Close the near end of a sensor head's sheet hood, and fix that hood to the tower. The plate lies flat against the hood's end.

Zero is the hood's lower rear corner, at the height of the tower's top; x forward, z up. The hood's outside runs (0, 0), (6, 76), (147, 76), (170, 60), (170, 0), with R6 at its three upper corners.

Inside, a head plate 8 mm thick stands on z = 0. Its edge has two M4 threads, at x = 22 and 119, z = 4.

Two devices mount on the outside by hollow M6 studs 10 mm long, with a nut behind: an antenna at (72, 41) and a line lamp of 40 g at (152, 15).

The screws hold only the hood's own weight and small knocks. Indoor air, black finish, 300 a year.

This is a flat closing plate, so it is laser-cut from 3 mm DC01 and welded to the hood's edge. The M6 studs are 10 mm long; through 3 mm they leave 7 for the nut.

The outline follows the hood, with one change. The M4 screws sit only 4 mm above the hood's lower edge. A 4.5 mm hole there would leave 1.75 mm of metal beneath it, so the plate reaches 4 mm lower than the hood and the hole's centre is 8 mm from the edge. The lip also hides the head plate's lower edge. Its two corners are rounded at R3.

The stud holes are 6.6. The leads run through the hollow studs, so the plate needs no separate cable holes. Everything is cut in one pass, and the plate is powder coated together with the hood.

The model, in FreeCAD:

```python
"""Near head side, drawn flat: x forward, y up. The brief's zero, the hood's lower rear corner, is at (203, 1970) here; the face at z = 0 lies against the hood."""

import math
import FreeCAD as App
import Part
from FreeCAD import Vector

CLEAR = {3: 3.4, 4: 4.5, 5: 5.5, 6: 6.6, 8: 9, 10: 11, 12: 13.5, 16: 17.5}  # clearance holes, ISO 273
SHEET = 3
PLATE = 8
TOWER_TOP = 1970
HEAD_X = (203, 373)
HEAD_TOP = 2046
HEAD_BROW = (350, 2030)
HEAD_SCREW_X = (225, 322)
LINE_LAMP_AT = (355, 1985)
ANTENNA_AT = (275, 2011)
SPOT_AT = (355, 2015)


def holes(d, places):
    return [Part.makeCylinder(d / 2, SHEET + 2, Vector(x, y, -1)) for x, y in places]


def figure(*points):
    """A face inside corners (u, v) or (u, v, radius)."""
    edges, marks = [], []
    for a, b, c in zip(points[-1:] + points[:-1], points, points[1:] + points[:1]):
        here = Vector(b[0], b[1], 0)
        if len(b) == 2:
            marks.append((here, here))
            continue
        back = (Vector(a[0], a[1], 0) - here).normalize()
        on = (Vector(c[0], c[1], 0) - here).normalize()
        half = back.getAngle(on) / 2
        marks.append((here + back * (b[2] / math.tan(half)), here + on * (b[2] / math.tan(half))))
        middle = here + (back + on).normalize() * (b[2] / math.sin(half) - b[2])
        edges.append(Part.Arc(marks[-1][0], middle, marks[-1][1]).toShape())
    edges += [Part.LineSegment(p[1], q[0]).toShape() for p, q in zip(marks, marks[1:] + marks[:1]) if (p[1] - q[0]).Length > 1e-6]
    return Part.Face(Part.Wire(Part.sortEdges(edges)[0]))


def head_line(wall=0):
    r = 6 - wall
    return (HEAD_X[1], TOWER_TOP), (HEAD_X[1], HEAD_BROW[1], r), (HEAD_BROW[0], HEAD_TOP, r), (HEAD_X[0] + 6, HEAD_TOP, r), (HEAD_X[0], TOWER_TOP)


HEAD_STUDS = ([ANTENNA_AT, LINE_LAMP_AT], [ANTENNA_AT, LINE_LAMP_AT, SPOT_AT])
side = -1

plate = figure((HEAD_X[1], TOWER_TOP - 4, 3), *head_line()[1:-1], (HEAD_X[0] - 0.3, TOWER_TOP - 4, 3)).extrude(Vector(0, 0, SHEET))
plate = plate.cut(holes(CLEAR[4], [(x, TOWER_TOP + PLATE / 2) for x in HEAD_SCREW_X]))
plate = plate.cut(holes(CLEAR[6], HEAD_STUDS[side > 0]))

result = plate
Part.show(result)
```
